The left wall of a steel battery case, 1.5 mm thick, is weakened by a service opening 268 mm high, and one stiffener is wanted on its inner face at each side of that opening, 20,000 a year in all. Measured back from the front frame, the opening runs from 35 to 135 mm, nuts occupy 24 to 32 and 138 to 146 mm, and the case's back is at 172 mm; floor and top are 446 mm apart, and the wall is set on their edges from the side with its stiffeners in place. A second battery and an inverter may stand on the case and put 500 N on this wall, half of it on each side of the opening, also while the opening's panel is off for service.

Beside the opening only a strip of wall is left, 35 mm wide at the front. Alone it has a second moment of 35 x 1.5³ / 12 = 10 mm⁴ and, taken as pinned over 268 mm, would buckle at about 280 N. That is too close to the 250 N it may carry.

A channel on the strip cures this. With a 22 mm back and legs 14 mm high in 1.5 mm sheet it has about 1,350 mm⁴, over a hundred times as much. The material is DC01, which welds readily to the wall, and the channel is folded in a progressive die.

The width comes from the front strip: 24 mm are free between frame and nuts, so 22 mm leaves about 1 mm on each side.

The column is 445 mm long. The 0.5 mm left at each end lets it enter between floor and top without catching; the load reaches it through the wall.

CAD program (OpenSCAD, mm):

```openscad
// Support column.

$fn = 96;

HEIGHT = 490;
SHEET = 1.5;  // case and side covers; also their inside bend radius
CASE_FLOOR = 41;  // clears the handles of a module below
CEILING = HEIGHT - SHEET;
COLUMN_W = 22;
COLUMN_DEEP = 14;
COLUMN_PLAY = 0.5;

// A rectangle standing on y = 0, with its two lower corners rounded.
module trough(width, high, r) {
    hull() {
        for (side = [-1, 1])
            translate([side * (width / 2 - r), r])
                circle(r = r);
        translate([-width / 2, r])
            square([width, high - r]);
    }
}

// A channel section with its back on y = 0, by its sizes outside.
module channel(width, high, t) {
    difference() {
        trough(width, high, 2 * t);
        // runs out past the open side
        translate([0, t])
            trough(width - 2 * t, high, t);
    }
}

module column() {
    rotate([90, 0, 0])
        linear_extrude(height = CEILING - CASE_FLOOR - SHEET - 2 * COLUMN_PLAY, center = true)
            channel(COLUMN_W, COLUMN_DEEP, SHEET);
}

column();
```
